- One sheet of the wound core in a small brushless motor. The sheets are bonded into a stack 4.0 mm high.
- Centre: the stack is glued on a tube of 6.12 mm diameter and rests on a shoulder of 6.8 mm.
- Outside: twelve magnets turn round it on an inner diameter of 14.46 mm. The flux is about 8.6 µWb a tooth, alternating at up to 5.8 kHz.
- Windings: nine equal coils, each 14 turns of 0.3 mm wire, wound in place through the slot mouths over a 0.1 mm insulating coat.
- Torque on the whole stack: 0.03 N m.
- 400,000 sheets a year.

At 5.8 kHz eddy loss rules the thickness. It goes with thickness squared, so 0.2 mm silicon steel has a third of the loss of 0.35 mm sheet. The strip is varnished, which insulates the sheets from each other.

At 400,000 a year a progressive die is the natural process. It wants webs wider than the sheet is thick and rounded corners: the narrowest webs are the shoe tips, about 0.4 mm, and slot corners have 0.15 mm radii.

The outside is 14 mm, leaving a 0.23 mm air gap. The nine teeth are 1.3 mm wide, so 8.6 µWb over 5.2 mm² is 1.65 T, high but short of saturation. The ring behind the slots is 0.7 mm wide and carries half of that flux.

Slot mouths are 1 mm, room for a 0.3 mm wire to pass, while the shoes keep the coil in. The 6.2 mm bore is glued, not pressed, so punching scatter does no harm.

CAD program (CadQuery, mm):

```python
"""Lamination."""

from math import cos, radians, sin, tan
import cadquery as cq

STATOR_D = 14
TEETH = 9
SHEET = 0.2
STATOR_BORE, ROOT_R, TOOTH_W = 6.2, 3.8, 1.3
SHOE_R, SLOT_MOUTH, SLOT_CORNER = 6.35, 1, 0.15
TOOTH_ANGLE = 360 / TEETH


def slot_corners():
    """One winding slot on the +x axis; its mouth runs out past the rim."""
    a = radians(TOOTH_ANGLE / 2)
    root, heel = (
        (r * cos(a) + TOOTH_W / 2 * sin(a), r * sin(a) - TOOTH_W / 2 * cos(a))
        for r in (ROOT_R, SHOE_R)
    )
    lip = (heel[0] + (heel[1] - SLOT_MOUTH / 2) * tan(a), SLOT_MOUTH / 2)
    half = [root, heel, lip, (STATOR_D / 2 + 2 * SLOT_CORNER, SLOT_MOUTH / 2)]
    return [(x, -y) for x, y in half] + half[::-1]


corners = slot_corners()
slot_profile = cq.Sketch().polygon(corners + corners[:1]).vertices().fillet(SLOT_CORNER)
slot = cq.Workplane("XY").placeSketch(slot_profile).extrude(SHEET)

lamination = (
    cq.Workplane("XY")
    .circle(STATOR_D / 2)
    .circle(STATOR_BORE / 2)
    .extrude(SHEET)
    .polarArray(0, 0, 360, TEETH)
    .eachpoint(lambda loc: slot.val().moved(loc), combine="cut")
)

result = lamination
```
